This is the housing of an end valve in a small trumpet; a piston slides in it and tubes join its sides. Datum: the valve's axis, z toward the button, angles about z.

- Piston: 17 mm nominal, oil-sealed. It works between z = −34 and 32, and goes in from the button end.
- Ports, 10.5 mm: 180° at z = −9 for a 12 mm tube; 270° at −1 and 0° at ±10 for 13 mm tubes. The tubes must locate themselves while they are joined.
- A guide bar, 18.25 mm long and 2 mm thick, rests at z = 38. Its key, 2 mm wide and 1.35 mm deep, points to 0° and must fit one way only; its arms are 3 and 4 mm wide.
- Caps: M20 × 0.5, 3.5 mm skirt down from z = 75; M19 × 0.5, skirt ending at z = −41.
- Braces coped to 20.4 mm sit between z = 56 and 69.
- Posts coped to 19 mm, at z = −26 and 19.5, tie it to the next valve, 25 mm away. Two braces coped to 19 mm may sit at 90°, z = ±10.
- 50 N on the top cap; wet inside.
- 800 a year.

Two fine threads, a precise bore and a stepped outside point to turning, so the casing is C360 brass bar. The bore is honed to 17 mm only after brazing, which would distort a finished one.

The body is 19 mm across, leaving a 1 mm wall. Above z = 38 the bore opens to 18.4 mm, and that ledge carries the guide bar. The outside swells to 20.4 mm just below, which keeps 1 mm round the wider chamber and suits the braces. A 0.2 mm lead at the ledge helps the piston in.

One notch, 2.15 mm wide and 1.5 mm deep, takes the key. Neither arm fits it, so the piston, which slides in at any angle, locks one way round only.

Each port has a spot face 0.1 mm larger than its tube and 0.4 mm deep, which holds the tube in place for brazing.

The bead at z = −41 seats the bottom cap. The thinnest wall is 0.45 mm, at the relief behind the top thread; 50 N puts about 2 MPa on it.

The part in FreeCAD (millimetres):

```python
"""End casing."""

import math

import FreeCAD as App
import Part
from FreeCAD import Vector

TUBE_D = 12
OUTER_D = 13
PORT_D = 10.5
GAP = 0.1
BOW_R = 10
LOW = -9
HIGH = -1
CASING_D, CASING_BORE, CASING_FOOT, CASING_TOP = 19, 17, -45, 75
BALUSTER_D, BEAD_Z, FOOT_BEAD_Z, FOOT_BEAD_L = 20.4, 32, -41, 3
CHAMBER_D, CHAMBER_Z, BORE_LEAD = 18.4, 38, 0.2
SPOT_FACE = CASING_D / 2 - 0.4  # floor of the recess that locates each tube on its port
PORTS = {"end": (180, 270, 0), "second": (0, 180, 270), "third": (180, 0, 270)}
GUIDE_PLAY = 0.15
KEY_W = 2
NOTCH_DEPTH = 1.5
TOP_THREAD = 20
RELIEF = 1.1
ROOT = 0.7
CAP_SKIRT = 3.5
NECK_Z = CASING_TOP - CAP_SKIRT - 0.9


def turned(*corners):
    """Revolves a section about z. A corner is (diameter, z) or (diameter, z, radius)."""
    points = [Vector(d / 2, 0, z) for d, z, *_ in corners]
    edges = []
    here = points[0]
    for before, point, after, corner in zip(points, points[1:], points[2:] + points[:1], corners[1:]):
        if len(corner) == 3:
            radius = corner[2]
            back = (before - point).normalize()
            ahead = (after - point).normalize()
            half = back.getAngle(ahead) / 2
            start = point + back * (radius / math.tan(half))
            middle = point + (back + ahead).normalize() * (radius / math.sin(half) - radius)
            end = point + ahead * (radius / math.tan(half))
            edges.append(Part.LineSegment(here, start).toShape())
            edges.append(Part.Arc(start, middle, end).toShape())
            here = end
        else:
            edges.append(Part.LineSegment(here, point).toShape())
            here = point
    edges.append(Part.LineSegment(here, points[0]).toShape())
    return Part.Face(Part.Wire(edges)).revolve(Vector(0, 0, 0), Vector(0, 0, 1), 360)


def rod(d, start, end, angle, z):
    """A cylinder on a port's axis, pointing out through the casing."""
    way = math.radians(angle)
    out = Vector(math.cos(way), math.sin(way), 0)
    return Part.makeCylinder(d / 2, end - start, Vector(0, 0, z) + out * start, out)


def casing_ports(kind):
    """Way and level of each port, and the diameter of its spot face."""
    low, high, loop = PORTS[kind]
    return [(low, LOW, TUBE_D + GAP), (high, HIGH, (OUTER_D if kind == "end" else TUBE_D) + GAP),
            (loop, -BOW_R, OUTER_D + GAP), (loop, BOW_R, OUTER_D + GAP)]


def notch():
    """The one seat of the guide's key. Neither arm fits it, so the piston locks one way round only."""
    floor = CHAMBER_Z - NOTCH_DEPTH
    width = KEY_W + GUIDE_PLAY
    key = Part.makeBox(CHAMBER_D, width, NOTCH_DEPTH, Vector(0, -width / 2, floor))
    return Part.makeCylinder(CHAMBER_D / 2, NOTCH_DEPTH, Vector(0, 0, floor)).common(key)


kind = "end"

piece = turned(
    (0, CASING_FOOT), (CASING_D - ROOT, CASING_FOOT), (CASING_D, CASING_FOOT + ROOT / 2),
    (CASING_D, FOOT_BEAD_Z - RELIEF), (CASING_D - ROOT, FOOT_BEAD_Z - RELIEF), (CASING_D - ROOT, FOOT_BEAD_Z),
    (BALUSTER_D, FOOT_BEAD_Z), (BALUSTER_D, FOOT_BEAD_Z + FOOT_BEAD_L, 1), (CASING_D, FOOT_BEAD_Z + FOOT_BEAD_L + 0.8),  # the bottom cap's seat
    (CASING_D, BEAD_Z - 1), (BALUSTER_D, BEAD_Z, 0.6), (CASING_D + 0.2, BEAD_Z + 1.2, 1),
    (BALUSTER_D, BEAD_Z + 4, 4), (BALUSTER_D, NECK_Z), (TOP_THREAD - ROOT, NECK_Z),
    (TOP_THREAD - ROOT, NECK_Z + RELIEF), (TOP_THREAD, NECK_Z + RELIEF),
    (TOP_THREAD, CASING_TOP - ROOT / 2), (TOP_THREAD - ROOT, CASING_TOP), (0, CASING_TOP))
piece = piece.cut(turned(
    (0, CASING_FOOT), (CASING_BORE, CASING_FOOT), (CASING_BORE, CHAMBER_Z - BORE_LEAD), (CASING_BORE + 2 * BORE_LEAD, CHAMBER_Z),
    (CHAMBER_D, CHAMBER_Z), (CHAMBER_D, CASING_TOP), (0, CASING_TOP)))
piece = piece.cut(notch())
for angle, z, d in casing_ports(kind):
    piece = piece.cut(rod(PORT_D, 0, CASING_D, angle, z))
    piece = piece.cut(rod(d, SPOT_FACE, CASING_D, angle, z))

result = piece.removeSplitter()
Part.show(result)
```
